This part closes the top of a six-rotor drone's body and ties its six arm clamps together. The datum is the body's centre, with x to the side and y aft.

- Arm clamps stand every 60° from +x. Each takes four M5 screws, 78 and 111 mm out and 25 mm to each side, and one M3 screw on its axis, 78 mm out.
- Six posts for a hatch cover take M4 screws, each 65.5 mm out along an arm and 19 mm to its right, looking outward.
- Leg screws, M4, pass at x ±110, y ±86 and ±102.
- Six plugs, 21 x 10.3 mm with the long side across, are centred 43 mm out along the arms and must lift out from above.
- A 46 mm satellite receiver is stuck on at y -130.
- Each clamp pushes inward with up to 2.0 kN in the part's plane.
- The full tank hangs from the landing legs. At full thrust each pair of leg screws pulls down with up to 0.2 kN, which a second plate, 55 mm below, shares.
- The canopy leaves 245 x 315 mm, less its corners. Slanting walls cut these off, from about x ±122, y 101.5 to x ±81, y 138 at the back and from x ±122, y -108 to x ±65, y -161 at the front.
- 200 a year; damp air.

The clamps' push, much the largest load, lies in the plane, so a flat sheet does the job. Four M5 screws share 2.0 kN, and in 2 mm sheet each bears 500 N / (5 x 2 mm) = 50 MPa, which is low for 6061-T6. The legs' pull bends the sheet: half of 200 N, 35 mm from the nearest clamp screw, makes 3.5 N m. The strip there, between window and outer edge, is 37 mm wide without the screw's hole, so it sees 3500 / (37 x 2² / 6) = 142 MPa, about half the yield strength. The plate is drilled and milled from sheet, with no tool to pay for, and anodised.

The outline is 233 mm wide and 274 mm long. Its bevelled rear corners come nearest to the canopy, with 1.1 mm to spare. A narrow nose at the front carries the satellite receiver away from the middle of the body.

The hatch is a hexagon, 106 mm across flats, and the plugs pass it with over 3 mm to spare. I turn it about 16° so that its corners point at the cover's posts. That still leaves 6 mm of metal between each corner and its M4 hole. Four round windows of 34 mm take off about 20 g. The thinnest edge, 2.75 mm, lies outside the outer M5 holes of the two side arms, where thrust pushes the screws inward, away from it.

CAD program (CadQuery, mm):

```python
"""Upper plate."""

import math
import cadquery as cq

ARMS = 6
ROOT_R = 70
CLEAR = {3: 3.4, 4: 4.5, 5: 5.5}  # clearance holes, ISO 273
ROOT_BUSH_FLANGE_T = 1
CLAMP_SCREW_Y = 25
CLAMP_INNER_R = 78
CLAMP_SPAN = 33
POST_AF = 7
POST_Y = -19
POST_R = ROOT_R - ROOT_BUSH_FLANGE_T - POST_AF / 2
PLATE_T = 2
UPPER_PLAN = [(20, -154, 16), (30, -120, 10), (110, -110.5, 4), (116.5, -105, 4), (116.5, 105, 4), (110, 110.5, 4), (32, 120, 20)]
UPPER_WINDOW_D, UPPER_WINDOW_AT = 34, (84, 56)
HATCH_AF = 106
HATCH_CORNER = 8
HATCH_TURN = math.degrees(math.atan2(POST_Y, POST_R))
LEG_D = 16
SKID_X = 275
LEG_SPLAY = 26
LEG_TOP_Z = 346
LEG_END_Y = 76
LOOP_H = (LEG_TOP_Z - LEG_D / 2) / math.cos(math.radians(LEG_SPLAY))  # from skid to leg top, along the legs' outward slope
LEG_TOP_X = SKID_X - LOOP_H * math.sin(math.radians(LEG_SPLAY))
SOCKET_L = 36
SOCKET_SCREW_Y = 8
SOCKET_Y = LEG_END_Y + SOCKET_L / 2
ARM_ANGLES = [k * 360 / ARMS for k in range(ARMS)]


def polar(r, degrees, across=0):
    """The point r out along that bearing, and so far to its left."""
    c, s = math.cos(math.radians(degrees)), math.sin(math.radians(degrees))
    return (r * c - across * s, r * s + across * c)


def both_sides(half):
    """A list of (x, ...) and its mirror image, in one run."""
    return [*half, *[(-x, *rest) for x, *rest in reversed(half) if x]]


PINCH_SCREWS, HEEL_SCREWS = ([polar(CLAMP_INNER_R + x, a, side * CLAMP_SCREW_Y) for a in ARM_ANGLES for x in (0, CLAMP_SPAN)] for side in (1, -1))
CLAMP_SCREWS = PINCH_SCREWS + HEEL_SCREWS
RETAINING_SCREWS = [polar(CLAMP_INNER_R, a) for a in ARM_ANGLES]
POSTS = [polar(POST_R, a, POST_Y) for a in ARM_ANGLES]
LEG_SCREWS = [(sx * LEG_TOP_X, sy * SOCKET_Y + dy) for sx in (1, -1) for sy in (1, -1) for dy in (SOCKET_SCREW_Y, -SOCKET_SCREW_Y)]
UPPER_HOLES = {CLEAR[5]: CLAMP_SCREWS, CLEAR[4]: POSTS + LEG_SCREWS, CLEAR[3]: RETAINING_SCREWS}
UPPER_WINDOWS = both_sides([(UPPER_WINDOW_AT[0], side * UPPER_WINDOW_AT[1]) for side in (1, -1)])


corners = both_sides(UPPER_PLAN)
plate = cq.Workplane("XY").polyline([(x, y) for x, y, _ in corners]).close().extrude(PLATE_T)
for x, y, radius in corners:
    plate = plate.edges(cq.selectors.NearestToPointSelector((x, y, PLATE_T / 2))).fillet(radius)

hatch = (
    cq.Workplane("XY")
    .polygon(6, 2 * HATCH_AF / math.sqrt(3))
    .extrude(PLATE_T)
    .edges("|Z")
    .fillet(HATCH_CORNER)
    .rotate((0, 0, 0), (0, 0, 1), HATCH_TURN)
)
plate = plate.cut(hatch)

for d, places in [(UPPER_WINDOW_D, UPPER_WINDOWS), *UPPER_HOLES.items()]:
    plate = plate.faces(">Z").workplane(origin=(0, 0, PLATE_T)).pushPoints(places).hole(d)

result = plate
```
